An exchangeable charcoal vessel gets its helium through a flexible hose and a self-sealing coupling. A rigid piece must lead from the hose's end down into the coupling. Coordinates are in mm from the floor of the hose's socket, z up.

- Hose: socket 12.8 mm wide and 10 mm deep, open toward −y.
- Coupling: an equal socket, open upward, with its floor at (73, −36, −59).
- To change the vessel, staff undo the coupling and lift it at least 8 mm, together with this piece.
- Neighbours: a control box where x < −23.5, an upright 12.7 mm pipe at (30, 20), and the cabinet's top at z = 75.
- Pressure: 2.3 MPa gauge at work, never above 3.1 MPa.
- Both joints must stay tight for good; only the coupling is ever opened.
- 1,200 a year.

The hose points toward −y and the coupling is entered from above, 73 mm to the side. Two right-angle bends join them: the tube leaves the hose along −y, turns to +x, and then turns down.

It is soft copper, 12.7 × 1 mm, which bends cold and brazes into both sockets. Both bends have a 25 mm radius, so one former does.

The floor of the hose's socket lies only 36 mm from the coupling's plane. That is just enough for 10 mm in the socket, 1 mm of straight tube and the bend's 25 mm. Between the bends 23 mm stays straight. The last leg has 34 mm, of which 10 mm sits in the coupling.

The top of the tube is at z = 6.4. That leaves over 68 mm under the cabinet's top, so the piece rises freely with the coupling while the hose gives.

At 3.1 MPa the wall carries 3.1 × 10.7/2 = 17 MPa.

The model, in build123d:

```python
"""Adsorber feed elbow."""

import math
from types import SimpleNamespace as Sizes
from build123d import *

CUT = Mode.SUBTRACT
MAIN = Sizes(d=12.7, wall=1, bend=25, socket=12.8, deep=10, way=10)  # 1/2 in
BASE_T, BASE_UNDER = 3, 79
DECK = BASE_UNDER + BASE_T
SUPPLY_AT = (135, 105)
ADSORBER_AT = (SUPPLY_AT[0], 125)
PORT_PITCH = 42
PORT_H = 351
NIPPLE_L = 35
FEED_HOSE = Sizes(y=380, long=229, d=19, ferrule=21, ferrule_l=14, end=15, end_l=20)
BIG = Sizes(thread=25.4, pitch=1.27, nose=20, flats=32, groove=(17.5, 22), gasket=20.5, mouth=16, seat_z=16, chamber=18, poppet=20, square=14, slot=5, lift=9, head_ring=14, plug=6, tail_ring=15.5,
            tail_thread=20, screwed=8, tail_flats=24, tail=13, way=8.5, pocket=12.5, pocket_deep=12, spring=12, wire=1.2, coils=6, free=28, tube=MAIN, nut=30, nut_high=5, washer=36)
FEMALE = Sizes(d=24, lift=8, engaged=11.5, guide=21, room=19, web=(28, 36), ports=6, port=3.5, port_circle=11.6, port_end=40.5, way=11, shoulder=31, neck=21.5, flats=19, long=53, lip=3)
PORT_Z = DECK + PORT_H
IN_PORT_Z = PORT_Z - MAIN.deep
FEED_LANE = 20
FEED_Z = 610


def body_back(size):
    """The back face of a coupling's body, from its shoulder."""
    return size.seat_z - size.poppet - size.lift - size.plug - size.screwed


def tube_stop(size):
    """From a coupling's shoulder back to the end of its tube."""
    return size.tail - size.tube.deep - body_back(size)


INLET_XY, INLET_Z = (ADSORBER_AT[0] - PORT_PITCH, ADSORBER_AT[1]), IN_PORT_Z + NIPPLE_L + tube_stop(BIG)
FEMALE_Z = INLET_Z + BIG.nose
FEED_ELBOW = [(FEED_LANE, FEED_HOSE.y - FEED_HOSE.long + MAIN.deep, FEED_Z), (FEED_LANE, INLET_XY[1], FEED_Z), (*INLET_XY, FEED_Z), (*INLET_XY, FEMALE_Z + FEMALE.long - MAIN.deep)]
tube = MAIN
corners = FEED_ELBOW

points = [Vector(c) - Vector(corners[0]) for c in corners]
with BuildPart() as part:
    with BuildLine() as path:
        last = points[0]
        for before, corner, after in zip(points, points[1:], points[2:]):
            way_in, way_out = (corner - before).normalized(), (after - corner).normalized()
            setback = tube.bend * math.tan(math.radians(way_in.get_angle(way_out)) / 2)
            first = corner - way_in * setback
            if (first - last).length > 0.001:
                Line(last, first)
            last = corner + way_out * setback
            TangentArc(first, last, tangent=way_in)
        Line(last, points[-1])
    with BuildSketch(Plane(origin=points[0], z_dir=points[1])):
        Circle(tube.d / 2)
        Circle(tube.d / 2 - tube.wall, mode=CUT)
    sweep(path=path.wire())

result = part.part
```
